- Job: front cover of a medical robot cart with mains inside; flame rating V0.
- Datum: floor under the arm axis; x forward, z up.
- Side shells leave a gap from y −157 to 157. Their outline slopes from (x −208, z 910) to (84, 754), rounded R160 there, then drops at x 84 to a foot corner R66 at z 177.
- The top panel ends at x −70.5. The base cover's top is at z 173.
- Behind: an upright deck front at x 78, to be cleared by 5 mm, and a drip tub 172 mm wide with a round bottom at z 597. The panel's lip must stand at least 15 mm above that bottom.
- Mains inlet plate, 62 × 96 mm with gasket, at z 405, four M3 at y ±25, z ±42 from its centre.
- Two 16 mm sockets at y 62, z 428 and 392.
- Air inlet of 1,500 mm² or more, closed to fingers.
- Four blocks glued to the panel's back are screwed to the frame. Their feet cover y 47 to 77 on both sides, at z 288 to 312 and 548 to 572.
- 200 a year.

A large curved skin at 200 a year suits vacuum forming: one simple tool, 3 mm flame-retardant ABS, and a router for the openings.

The panel is 313 mm wide, half a millimetre short of each shell. Its middle is flat over 236 mm and stands 4 mm over the shells' outline; the edges fall back to meet them. That puts the outer face at x 88 and the back at x 85, 7 mm clear of the deck.

The well's opening is 172 mm wide like the tub, with a round end at z 615, so the lip stands 18 mm above the tub's bottom.

The inlet's window is 42 × 72 mm, which leaves the gasket a land of 10 mm or more. The air inlet has 135 holes of 4 mm, too small for a finger. The feet of the two lower blocks cover 12 of them, so air enters through 123, 1,546 mm² in all. A shallow recess, 4 mm deep, lies above the inlet.

The part in FreeCAD (millimetres):

```python
"""Front panel."""

import math

import FreeCAD as App
import Part
from FreeCAD import Vector

HALF_W = 170
SKIN = 3
SHELL_RIM = 13
REAR_X, FRONT_X, TOP_Z, BOTTOM_Z = -381.5, 84, 910, 177
FLANK = [(-536, 836, 12, 10), (-392, TOP_Z, 30, 10), (-208, TOP_Z, 70, 10), (FRONT_X, 754, 160, 10), (FRONT_X, BOTTOM_Z, 66, 10), (-235, BOTTOM_Z, 190, 10), (REAR_X, 228, 75, 45), (REAR_X, 698, 75, 45), (-520, 766, 26, 16)]
GAP = 0.5  # seams between panels
CROWN = 4  # the middle band stands this far over the flanks' outline
BAND_FLAT = 118  # half width of its flat middle
BAND_HALF = HALF_W - SHELL_RIM - GAP
BAND_SPLIT = -70
FRONT_FOOT = 183
WELL_HALF = 86
WELL_FOOT = 615
WINDOW_CORNER = 6.5
INLET_Z, INLET_PLATE, INLET_WINDOW = 405, (62, 96), (42, 72)
FRONT_DISH, FRONT_DISH_Z = (130, 50, 12, 4), 520  # the recess over the inlet: wide, high, corner, deep
FRONT_SOCKETS = [(62, 428), (62, 392)]  # y, z
VENT_D, VENT_PITCH = 4, 10
VENT_Z, VENTS = 295, (15, 9)  # front: columns, rows


def corners(outline):
    """For each corner (x, z, radius) of a clockwise outline: its arc's centre, signed radius, and the angles of the outward normal at its ends."""
    arcs = []
    for before, here, after in zip(outline[-1:] + outline, outline, outline[1:] + outline[:1]):
        a0 = math.atan2(here[1] - before[1], here[0] - before[0]) + math.pi / 2
        turn = (math.atan2(after[1] - here[1], after[0] - here[0]) + math.pi / 2 - a0 + math.pi) % math.tau - math.pi
        r = math.copysign(here[2], -turn)
        reach = r / math.cos(turn / 2)
        arcs.append((Vector(here[0], 0, here[1]) - normal(a0 + turn / 2) * reach, r, a0, a0 + turn))
    return arcs


def normal(angle):
    return Vector(math.cos(angle), 0, math.sin(angle))


CLEAR = {2: 2.4, 2.5: 2.9, 3: 3.4, 4: 4.5, 5: 5.5, 6: 6.6, 8: 9}


def band_curve(wall):
    """Across the middle band, as (height over the flanks' outline, y): a flat between two arcs."""
    wide = HALF_W - SHELL_RIM - BAND_FLAT
    r = (wide**2 + CROWN**2) / (2 * CROWN)
    end = math.asin((BAND_HALF - BAND_FLAT) / (r - wall))
    return [[Vector(CROWN - r + (r - wall) * math.cos(a), side * (BAND_FLAT + (r - wall) * math.sin(a)), 0) for a in (0, end / 2, end)] for side in (-1, 1)]


def band_section():
    outer_near, outer_far = band_curve(0)
    inner_near, inner_far = band_curve(SKIN)
    curves = [
        Part.Arc(*outer_near[::-1]),
        Part.LineSegment(outer_near[0], outer_far[0]),
        Part.Arc(*outer_far),
        Part.LineSegment(outer_far[2], inner_far[2]),
        Part.Arc(*inner_far[::-1]),
        Part.LineSegment(inner_far[0], inner_near[0]),
        Part.Arc(*inner_near),
        Part.LineSegment(inner_near[2], outer_near[2]),
    ]
    return Part.Face(Part.Wire([c.toShape() for c in curves]))


def band(section):
    """Sweeps a section of the middle band from the outline's first corner, over the top and down the front."""
    arcs, parts = corners(FLANK)[:5], []
    for k, (centre, r, a0, a1) in enumerate(arcs):
        start, end = [
            section.transformed(App.Placement(centre + normal(a) * r, App.Rotation(Vector(0, -1, 0), math.degrees(a))).toMatrix())
            for a in (a0, a1)
        ]
        parts.append(start.revolve(centre, Vector(0, 1, 0), math.degrees(a0 - a1)))
        if k < 4:
            next_centre, next_r = arcs[k + 1][:2]
            parts.append(end.extrude(next_centre + normal(a1) * next_r - centre - normal(a1) * r))
    return parts[0].fuse(parts[1:]).removeSplitter()


FRONT_FACE = FRONT_X + CROWN
INLET_SCREWS = [(u * (INLET_PLATE[0] / 2 - 6), v * (INLET_PLATE[1] / 2 - 6)) for u in (-1, 1) for v in (-1, 1)]


def rounded_rectangle(x, z, wide, high, corner):
    """A wire across x, centred on y = 0 and z."""
    arcs = []
    for k, (u, v) in enumerate([(1, 1), (-1, 1), (-1, -1), (1, -1)]):
        centre = Vector(x, u * (wide / 2 - corner), z + v * (high / 2 - corner))
        angles = [math.radians(90 * k + a) for a in (0, 45, 90)]
        arcs.append([centre + Vector(0, math.cos(a), math.sin(a)) * corner for a in angles])
    edges = []
    for here, after in zip(arcs, arcs[1:] + arcs[:1]):
        edges.append(Part.Arc(*here).toShape())
        edges.append(Part.LineSegment(here[2], after[0]).toShape())
    return Part.Wire(edges)


def front_openings():
    """Seen from the front: the well's lower end and the inlet's window."""
    x = FRONT_FACE - 200
    spring, top = WELL_FOOT + WELL_HALF, WELL_FOOT + 400
    left, right = Vector(x, -WELL_HALF, spring), Vector(x, WELL_HALF, spring)
    foot = Part.Arc(left, Vector(x, 0, WELL_FOOT), right).toShape()
    sides = Part.makePolygon([right, Vector(x, WELL_HALF, top), Vector(x, -WELL_HALF, top), left])
    well = Part.Wire([foot] + sides.Edges)
    window = rounded_rectangle(x, INLET_Z, *INLET_WINDOW, WINDOW_CORNER)
    return [Part.Face(wire).extrude(Vector(400, 0, 0)) for wire in (well, window)]


def front_holes():
    columns, rows = VENTS
    vents = [((u - (columns - 1) / 2) * VENT_PITCH, VENT_Z + (v - (rows - 1) / 2) * VENT_PITCH) for v in range(rows) for u in range(columns)]
    screws = [(u, INLET_Z + v) for u, v in INLET_SCREWS]
    return [
        Part.makeCylinder(d / 2, SKIN + 2, Vector(FRONT_FACE - SKIN - 1, y, z), Vector(1, 0, 0))
        for places, d in ((vents, VENT_D), (FRONT_SOCKETS, 16.5), (screws, CLEAR[3]))
        for y, z in places
    ]


def front_dish(wall=0.0):
    """The recess over the inlet, or its bulge inside that wall. Its flanks slope at 45 degrees."""
    wide, high, corner, deep = FRONT_DISH
    wires = []
    for z in (-deep - wall, 0 if wall else 1):
        grow = z + wall * math.sqrt(2)
        wires.append(rounded_rectangle(FRONT_FACE + z, FRONT_DISH_Z, wide + 2 * grow, high + 2 * grow, corner + grow))
    return Part.makeLoft(wires, True, True)


panel = band(band_section())
panel = panel.fuse(front_dish(SKIN)).removeSplitter()
panel = panel.cut(front_dish())
panel = panel.common(Part.makeBox(300, 400, 800, Vector(BAND_SPLIT, -200, FRONT_FOOT)))
panel = panel.cut(front_openings())
panel = panel.cut(front_holes())

result = panel.removeSplitter()
Part.show(result)
```
